The rover's arm turns on a drum at its base. Inside the drum, a fixed ring has to carry the drum's two bearings round a strain wave gear. One a year.

Heights are from the seat of the gear's circular spline, negative away from the motor. The spline is 50 mm in diameter and 6 thick. M3 screws hold it, eight on a 44 mm circle, and reach 4 mm past the seat. The gear's flexible cup, 35.3 mm across, passes through the ring with 0.5 mm clear all round.

Bearings 71808, 40 x 52 x 7, sit back to back at −5.5 to −12.5 and −15 to −22. A nut M40 x 0.75, 5 mm high, preloads them from −22. The drum's cover begins at −28.5. Near the spline the drum has a 53.6 mm bore, to be sealed by a 51 x 1.5 O-ring at −3.

The arm loads the ring with a 22 N·m tilting moment.

The cup inside and the bearings outside leave little room for metal. A 36.56 mm bore gives the cup its clearance, and with a 40 mm seat the wall is only 1.7 mm. I therefore use 7075-T6, turned from bar. The arm's 22 N·m on 1,900 mm³ gives 12 MPa.

At −5.5 a 44 mm shoulder supports the inner ring of the first bearing and clears its outer ring. The seat ends in a relief groove, then an M40 x 0.75 thread down to −27, 1.5 mm short of the cover. The nut can then set the preload finely.

Above the shoulder the ring widens to 53.2 mm, 0.2 mm short of the drum's bore on each side, with a groove for the O-ring. A recess 1.5 mm deep centres the spline. The eight threads go right through the 5.5 mm flange, and pass just outside the bearing seat.

The part in CadQuery (millimetres):

```python
"""Turret carrier."""

import cadquery as cq

GLAND_W = 2
GLAND_DEEP = 1.3
GLAND_GAP = 0.2

# size 14
OD, PITCH_D, SCREW, SEAL = 50, 35.56, 3, 51
HOLES, HOLE_CIRCLE = 8, 44
BEARING_BORE, BEARING_OD = 40, 52
GRIP = 0.01  # the light interference of the bearing's seats
SEAT_END = -22
SPLINE_PILOT = 1.5
CARRIER_FLANGE, CARRIER_SHOULDER, CARRIER_END, SEAL_Z = 5, -5.5, -27, -3
TURRET_RELIEF = (SEAT_END + 0.7, SEAT_END - 0.8)


def turning(*corners):
    """A round piece, from the corners (diameter, z) of its half section."""
    return (
        cq.Workplane("XZ")
        .polyline([(d / 2, z) for d, z in corners])
        .close()
        .revolve(360, (0, 0, 0), (0, 1, 0))
    )


def gland(seal, z):
    """The corners of the groove for an O-ring of that bore, toward +z."""
    land = seal + 2 * (GLAND_DEEP - GLAND_GAP)
    return [(land, z - GLAND_W / 2), (seal, z - GLAND_W / 2), (seal, z + GLAND_W / 2), (land, z + GLAND_W / 2)]


def carrier(nose):
    """Holds the circular spline, and carries the drum's seal and bearings round the flexspline. nose: its end."""
    seat, bore = BEARING_BORE + GRIP, PITCH_D + 1
    rim = SEAL + 2 * (GLAND_DEEP - GLAND_GAP)
    shoulder = round(BEARING_BORE + 0.32 * (BEARING_OD - BEARING_BORE))
    bevel = 0.3
    piece = turning(
        (bore, CARRIER_END),
        *nose,
        (seat, CARRIER_SHOULDER),
        (shoulder, CARRIER_SHOULDER),
        (shoulder, -CARRIER_FLANGE),
        (rim, -CARRIER_FLANGE),
        *gland(SEAL, SEAL_Z),
        (rim, SPLINE_PILOT),
        (OD + 2 * bevel, SPLINE_PILOT),
        (OD, SPLINE_PILOT - bevel),
        (OD, 0),
        (bore, 0),
    )
    screws = (
        cq.Workplane("XY")
        .polarArray(HOLE_CIRCLE / 2, 22.5, 360, HOLES)
        .circle(SCREW / 2)
        .extrude(CARRIER_SHOULDER)
    )
    return piece.cut(screws)


d, (start, end) = BEARING_BORE, TURRET_RELIEF

result = carrier(
    [
        (d - 2 * 0.5, CARRIER_END),
        (d, CARRIER_END + 0.5),
        (d, end),
        (d - 1.2, end),
        (d - 1.2, start),
        (d + GRIP, start),
    ]
)
```
